- Pivot for two hardened steel levers that cross in a half-lap, 10 mm thick overall, in hand pliers.
- Datum: the pivot axis, with z = 0 midway between the lap faces, which lie 0.04 mm apart.
- Upper lever: 9 mm bore, opening at 90° to 11.2 mm at z = 5. It must swing freely through 48°.
- Lower lever: 6 mm bore, opening at 90° to 9 mm at z = −5. It must not turn on the pivot.
- Nothing may stand above either outer face.
- Play: 0.1 mm at most, along and across the axis.
- Worst load: 1,475 N across the lap, one lever against the other.
- Damp rooms, wet vans, no servicing by the user.
- 20,000 a year.

One lever must turn and the other must stay fast, so the rivet is stepped. An 8.95 mm journal runs in the 9 mm bore, and a 6 mm tail passes through the other lever. Spinning the tail into its countersink clamps that lever against the journal's shoulder, while the upper lever keeps 0.065 mm of axial play.

The tail's rim stretches from 6 to 9 mm, by half, so the steel must be ductile as well as rustproof: 304, cold headed from wire. The journal is then ground and oiled.

Both heads are 90° cones that end level with the faces. The upper head is 10.8 mm wide, which leaves 0.2 mm all round in its countersink.

The load gives 1,475 / (8.95 × 3.9) = 42 MPa on the journal and 1,475 / 28.3 = 52 MPa of shear in the tail, its thinnest section.

CAD program (FreeCAD, mm):

```python
"""Rivet. As set: the lower lever is clamped between the shoulder and the spun tail, so the upper lever stays free on the oiled journal."""

import FreeCAD as App
import Part
from FreeCAD import Vector

head_t = 10
lap_gap = 0.04
rivet_head_d = 10.8
seat_eye, point_eye = (9, rivet_head_d), (6, 8.6)  # upper and lower lever: the bore, and the countersink's width less rivet_land all round
rivet_play, rivet_land = 0.05, 0.2


def eye_sizes(eye):
    """Radius of the bore, radius of its countersink, and the height at which they meet."""
    bore_r, sink_r = eye[0] / 2, eye[1] / 2 + rivet_land
    return bore_r, sink_r, head_t / 2 - (sink_r - bore_r)


def turned(profile):
    points = [Vector(r, 0, z) for r, z in profile]
    face = Part.Face(Part.makePolygon(points + points[:1]))
    return face.revolve(Vector(0, 0, 0), Vector(0, 0, 1), 360)


journal_r = (seat_eye[0] - rivet_play) / 2
rivet_head = [(journal_r, -lap_gap / 2), (journal_r, eye_sizes(seat_eye)[2]), (rivet_head_d / 2, head_t / 2 - rivet_land + rivet_play / 2),
              (rivet_head_d / 2, head_t / 2), (0, head_t / 2)]

tail_r, sink_r, sink_z = eye_sizes(point_eye)

result = turned([(0, -head_t / 2), (sink_r, -head_t / 2), (tail_r, -sink_z), (tail_r, -lap_gap / 2), *rivet_head])
Part.show(result)
```
